The rear housing of a 63 A plug encloses the wiring; measure back from its front joint, angles from the top, counter-clockwise seen from the cable end. Ahead lie a 74.4 mm bore with a 78 mm rebate for a 74 x 2.5 O-ring, a contact carrier at -15.5, and 6 mm posts at -144, -54, 54 and 126 degrees with screw heads up to -6.6. Four 3.9 mm screws sit on an 85 mm circle at 15, 105, 195 and 285 degrees, and a locking ring of 94.4 mm bore must be kept on. The socket's lid catches on top at 41.5, out to radius 47.5, 9 mm wide. The cable, up to 33.5 mm, gets a seal 45.2 mm across and 12 mm long at 88.5, then a 3 mm pressure ring and a sliding collet 44.4 mm across with four 2.4 mm tabs out to radius 23.6, which start at 106.5 and slide up to 2.5 mm forward. A nut, thread 55 x 2, closes the end. Unplugging pulls with 275 N, the cable with 120 N. 30,000 yearly.

An insulating, flame-retardant shell that is knocked about at this volume means injection-moulded PA6 V0. The mould's halves form grip, lug and thread; cores from both ends form the round seats, which therefore carry no parting line.

A 74 mm spigot enters the front housing and closes on the O-ring. It is 15.3 mm long, so the collar seats before it touches the carrier. Notches 6.4 mm wide straddle the uneven posts and fix the lid lug's angle. The collar is 98 mm across: it takes the screws, 69 N each, and traps the ring.

Walls are about 3 mm. The lug is cored from both sides to a 2.4 mm web, so it does not sink. The seal sits in a 44.6 mm bore on a ledge with a 34 mm hole. Behind it, four shallow keyways hold the collet's tabs, and the thread runs from 104 to 119.5 mm.

The model, in CadQuery:

```python
"""Handle; z runs back from the front joint, and +x points up."""

from math import radians, tan
import cadquery as cq

DRAFT = 0.6
SLOPE = tan(radians(DRAFT))
PLAY = 0.2
NOTCH_ANGLE = -30
SKIRT_L = 18.5
SCREW_CIRCLE_R, SCREW_COUNT, SCREW_ANGLE = 42.5, 4, NOTCH_ANGLE + 45
SCREW_CLEAR_D = 4.3
POST_CIRCLE_R, POST_R, POST_L = 34.2, 3, 7  # the insert is screwed to these posts
POST_ANGLES = (-144, -54, 54, 126)  # uneven, so that insert and handle go on one way only
SPIGOT_R, WALL = 37, 3
COLLAR_R, COLLAR_T = 49, 3.5
SHOULDER_Z, GRIP_R, GRIP_Z, NECK_R, NECK_Z = 20.5, 30.8, 39, 25.6, 92.5
THREAD_D = 55
THREAD_Z = 104
THREAD_END = 119.5
HANDLE_L, TAIL_R, TAIL_END_R = 130, 25.3, 24.6  # the plain tail's bevel stops the nut
SEAT_Z, SEAT_R, ENTRY_R = 88.5, 22.3, 17
HOOK_W, HOOK_R, HOOK_Z, HOOK_TOP, HOOK_WEB = 9, 47.5, 41.5, 4, 2.4
CONE_R, CONE_Z, CONE_ANGLE = 25.6, 41, 36
FINGER_COUNT = 8
TAB_COUNT, TAB_W, TAB_R, SLOT_ANGLE = 4, 2.4, 23.6, 180 / FINGER_COUNT
CARRIER_RIM_T = 3
COVER_T = 2.5
SPIGOT_L = SKIRT_L - CARRIER_RIM_T - PLAY  # the collar seats before the spigot meets the carrier
THREAD_R = THREAD_D / 2


def cone_z(r):
    """Where the nut's inner cone has radius r."""
    return CONE_Z + (CONE_R - r) / tan(radians(CONE_ANGLE))


def section(*corners):
    """A face in the plane of the axis through corners (r, z) or (r, z, fillet radius)."""
    points = [c[:2] for c in corners]
    sketch = cq.Sketch().polygon([*points, points[0]])
    for r, z, radius in (c for c in corners if len(c) == 3):
        sketch = sketch.reset().vertices(cq.NearestToPointSelector((r, z, 0))).fillet(radius)
    return sketch.reset()


def turned(profile):
    """The solid that a section makes about the axis."""
    return cq.Workplane("XZ").placeSketch(profile).revolve(360, (0, 0, 0), (0, 1, 0))


def flared(length, width, height, draft):
    """A block from the origin up (or down) whose four sides lean out by draft."""
    growth = 2 * abs(height) * tan(radians(draft))
    return (
        cq.Workplane("XY")
        .rect(length, width)
        .workplane(offset=height)
        .rect(length + growth, width + growth)
        .loft(ruled=True)
    )


top_z, ledge_z = HOOK_Z - HOOK_TOP, SEAT_Z - WALL
notch_z, bevel_z = POST_L + COVER_T + 2.7 - SKIRT_L, HANDLE_L + cone_z(TAIL_R) - cone_z(TAIL_END_R)

# Lug for the lid of a splashproof socket, cored from both sides
foot, top = (SPIGOT_R - 1, SHOULDER_Z), (HOOK_R, top_z)
outline = (
    cq.Workplane("XY")
    .moveTo(*foot)
    .radiusArc(top, 28)
    .lineTo(HOOK_R, HOOK_Z)
    .lineTo(NECK_R, HOOK_Z + 1.5)
    .lineTo(NECK_R, SHOULDER_Z)
    .close()
    .val()
)
hook = cq.Sketch().face(outline).vertices(">X").fillet(1.2).reset()
handle = (
    cq.Workplane("XZ")
    .placeSketch(hook)
    .extrude(HOOK_W / 2, taper=1)
    .faces("<Y")
    .edges()
    .fillet(0.6)
    .mirror("XZ", union=True)
)
pocket = section((HOOK_R - 3, HOOK_Z - 2.3), (HOOK_R - 3, top_z), (SPIGOT_R + 1, top_z - 5.5, 15),
                 (GRIP_R, SHOULDER_Z + 1.5), (NECK_R + 1, HOOK_Z - 1.2))
for side in (1, -1):
    handle = handle.cut(
        cq.Workplane("XZ", origin=(0, side * HOOK_W / 2, 0))
        .placeSketch(pocket)
        .extrude(side * (HOOK_W - HOOK_WEB) / 2, taper=1)
    )

# Collar that the housing screws bear on; it also keeps the ring on
roof_w = COLLAR_R + 1
roof = (
    cq.Workplane("YZ", origin=(-roof_w, 0, 0))
    .polyline([(-roof_w, 0), (roof_w, 0), (roof_w, COLLAR_T - roof_w * SLOPE), (0, COLLAR_T),
               (-roof_w, COLLAR_T - roof_w * SLOPE)])
    .close()
    .extrude(2 * roof_w)
)
collar = cq.Workplane("XY").circle(COLLAR_R).extrude(COLLAR_T).faces(">Z").edges().chamfer(1).intersect(roof)
handle = handle.union(collar)

# Spigot, grip, thread and tail; the spigot's notched end passes clear inside the O-ring
handle = handle.union(turned(section(
    (0, -SPIGOT_L), (SPIGOT_R - 0.8, -SPIGOT_L, 0.5), (SPIGOT_R - 0.6, notch_z),
    (SPIGOT_R, notch_z + 1.7), (SPIGOT_R, 0), (SPIGOT_R + 2, COLLAR_T - 0.6),
    (SPIGOT_R, COLLAR_T - 0.6, 1.5), (SPIGOT_R, SHOULDER_Z, 15), (GRIP_R, GRIP_Z, 15),
    (NECK_R, NECK_Z, 80), (NECK_R, THREAD_Z - 0.5), (THREAD_R, THREAD_Z), (THREAD_R, THREAD_END - 1),
    (TAIL_R, THREAD_END), (TAIL_R, bevel_z), (TAIL_END_R, HANDLE_L), (0, HANDLE_L))))

# Wiring room, ledge and seat for the cable seal
handle = handle.cut(turned(section(
    (0, -SPIGOT_L), (SPIGOT_R - WALL + 0.3, -SPIGOT_L), (SPIGOT_R - WALL - 0.1, SHOULDER_Z - 0.5, 12),
    (GRIP_R - WALL, GRIP_Z - 0.5, 18), (NECK_R - 2.3, ledge_z, 1), (ENTRY_R, ledge_z),
    (ENTRY_R, SEAT_Z), (SEAT_R, SEAT_Z, 0.5), (SEAT_R + (HANDLE_L - SEAT_Z) * SLOPE, HANDLE_L),
    (0, HANDLE_L))))

handle = handle.cut(
    cq.Workplane("XY")
    .polarArray(SCREW_CIRCLE_R, SCREW_ANGLE, 360, SCREW_COUNT)
    .circle(SCREW_CLEAR_D / 2)
    .extrude(COLLAR_T)
)

# Notches that straddle the front housing's posts and so set the lid lug at the top
notch = flared(4 * WALL, 2 * (POST_R + PLAY), -SPIGOT_L, 1).translate((POST_CIRCLE_R, 0, notch_z))
for angle in POST_ANGLES:
    handle = handle.cut(notch.rotate((0, 0, 0), (0, 0, 1), angle))

# Shallow keyways for the collet's tabs
keyway = flared(WALL, TAB_W + 2 * PLAY, HANDLE_L - THREAD_Z, DRAFT).translate(
    (TAB_R + PLAY - WALL / 2, 0, THREAD_Z))
for i in range(TAB_COUNT):
    handle = handle.cut(keyway.rotate((0, 0, 0), (0, 0, 1), SLOT_ANGLE + i * 360 / TAB_COUNT))

result = handle
```
